A sliding jaw beam hangs from two linear-guide carriages, and this part is the seat between carriage and beam. Take the carriage's centre as datum, with the slide direction as y.

- Carriage: 70 wide, block 88 long, four M6 screws on 57 across by 45 along. The screws reach 11 mm past its face.
- Beam: a 60 mm square tube, wall 4, corner radius 6, from 46 in front of the datum to 14 behind. A steel block welded behind it reaches 34.
- Another welded seat starts 35 inboard; outboard is free.
- The grip tips each carriage with 251 N m; half a row at one end makes up to 293, with 173 of yaw.

The two seats must set the carriages parallel and fix their spacing, which in turn gauges the rails. 24 a year.

A welded tube isn't flat enough for a guide carriage, so the seat has to be cut after welding. I start from a sawn S235 flat, weld it on, and mill both seats in one set-up, so that their spacing comes from the machine and not from the weld jig.

The finished seat is 3 mm thick. Beside it stands a shoulder 5 wide and 3 high, against which the carriage is pushed. The shoulder is on the outboard side, since the inboard side is taken.

The pad is 80 mm long. Its front edge stops 40 from the datum, exactly where the tube's corner radius begins, so that edge lies on flat wall. The four M6 holes are tapped through. At the front, pad and tube wall together give 7 mm of thread, where the wall alone would give 4.

The model, in build123d:

```python
"""Carriage pad. The carriage lies against its shoulder. Both pads are milled in one set-up, so that the near beam gauges the rails' spacing."""

from build123d import *

CARRIAGE_W = 70
CARRIAGE_SCREW = 6
CARRIAGE_SCREW_X = 57
CARRIAGE_SCREW_Y = 45
CARRIAGE_PAD_L, CARRIAGE_PAD_T, CARRIAGE_SHOULDER = 80, 3, 5
SHOULDER_H = 3
UP = (Align.CENTER, Align.CENTER, Align.MIN)
SIDES = (-1, 1)


def grid(across, along, x=0, y=0):
    """The four corners of a hole pattern."""
    return [(x + i * across / 2, y + j * along / 2) for i in SIDES for j in SIDES]


CARRIAGE_HOLES = grid(CARRIAGE_SCREW_X, CARRIAGE_SCREW_Y)

with BuildPart() as pad:
    with Locations((CARRIAGE_SHOULDER / 2, 0)):
        Box(CARRIAGE_W + CARRIAGE_SHOULDER, CARRIAGE_PAD_L, CARRIAGE_PAD_T + SHOULDER_H, align=UP)
    with Locations((0, 0, CARRIAGE_PAD_T)):
        Box(CARRIAGE_W, CARRIAGE_PAD_L, SHOULDER_H, align=UP, mode=Mode.SUBTRACT)
    with Locations(*CARRIAGE_HOLES):
        Hole(CARRIAGE_SCREW / 2)

result = pad.part
```
